Design the sheet for a servo motor's stator core, 80 mm long. The core is held by shrinkage in an aluminium housing with a 130 mm H7 bore, and must stay tight to 120 °C.

Inside it turns a six-pole rotor, 78.8 mm across; its end rings, 79 mm, pass through on assembly. The field in the gap is about 0.68 T, and it alternates at 100 Hz at full speed. The winding has nine coils, three to a phase, each spanning one pole. Each coil has 63 turns of 0.9 mm wire, which fill 47 mm² with their enamel, and wires are laid in from the bore. Allow for 0.3 mm of insulation on the slot's walls.

The stack must be lined up, and set at a known angle when the housing goes on. With 0.5 mm sheet we would need 800,000 a year.

Nine coils have 18 sides, so there are 18 slots, one side in each. The sheet is stamped from 0.5 mm M400-50A in a progressive die; 160 make the 80 mm.

The bore is 80 mm, which leaves a gap of 0.6 mm, and 0.5 mm for the end rings to pass. The teeth are parallel, 6.5 mm wide. Each gathers the flux of 14 mm of bore: 0.68 x 14 / 6.5 = 1.5 T. The yoke behind the slots is 12 mm.

That leaves a slot of about 101 mm² before insulation, twice the wire's 47 mm². Its floor is round and runs into the teeth, with no corner to crease the lining. The 3 mm mouth lets the wires in.

The outside is 130.24 mm. Of the shrink, 120 °C takes 0.15 mm and the widest bore 0.04. A 4 mm notch in the rim lines up and clocks the stack; it lies behind a tooth, where the iron is deepest.

CAD program (FreeCAD, mm):

```python
"""Stator lamination. The notch lines up the stack, and sets its angle to the housing in the fixture where that is shrunk on."""

from math import cos, radians, sin, tan
import FreeCAD as App
import Part
from FreeCAD import Vector

sheet_t = 0.5
slots = 18
stator = dict(d=130, shrink=0.24, bore=80, tooth=6.5, mouth=3, neck=41.3, floor=53, notch_w=4, notch_r=63)
notch_angle = 50
slot_flare = radians(180 / slots)


def slot_half_width(core, r):
    """Half the width of a slot between parallel-sided teeth."""
    return r * tan(slot_flare) - core["tooth"] / 2 / cos(slot_flare)


def slot_floor_r(core):
    """The radius of the round floor that runs into both teeth."""
    return (core["floor"] * sin(slot_flare) - core["tooth"] / 2) / (1 + sin(slot_flare))


def slot_outline(core):
    """A slot with its mouth."""
    r = slot_floor_r(core)
    x, y, near = core["floor"] - r * (1 + sin(slot_flare)), r * cos(slot_flare), slot_half_width(core, core["neck"])
    start, neck, mouth = core["bore"] / 2 - 1, core["neck"], core["mouth"] / 2
    sides = Part.makePolygon([
        Vector(x, y, 0),
        Vector(neck, near, 0),
        Vector(neck, mouth, 0),
        Vector(start, mouth, 0),
        Vector(start, -mouth, 0),
        Vector(neck, -mouth, 0),
        Vector(neck, -near, 0),
        Vector(x, -y, 0),
    ])
    floor = Part.Arc(Vector(x, -y, 0), Vector(core["floor"], 0, 0), Vector(x, y, 0)).toShape()
    return Part.Face(Part.Wire(sides.Edges + [floor]))


def slotted_sheet(core):
    axis = Vector(0, 0, 1)
    sheet = Part.makeCylinder((core["d"] + core["shrink"]) / 2, sheet_t)
    bore = Part.makeCylinder(core["bore"] / 2, sheet_t)
    slot = slot_outline(core).extrude(Vector(0, 0, sheet_t))
    notch = Part.makeBox(core["notch_w"], core["notch_w"], sheet_t, Vector(core["notch_r"], -core["notch_w"] / 2, 0))
    cuts = [slot.rotated(Vector(), axis, i * 360 / slots) for i in range(slots)]
    cuts.append(notch.rotated(Vector(), axis, notch_angle))
    return sheet.cut(bore).cut(cuts)


result = slotted_sheet(stator)
Part.show(result)
```
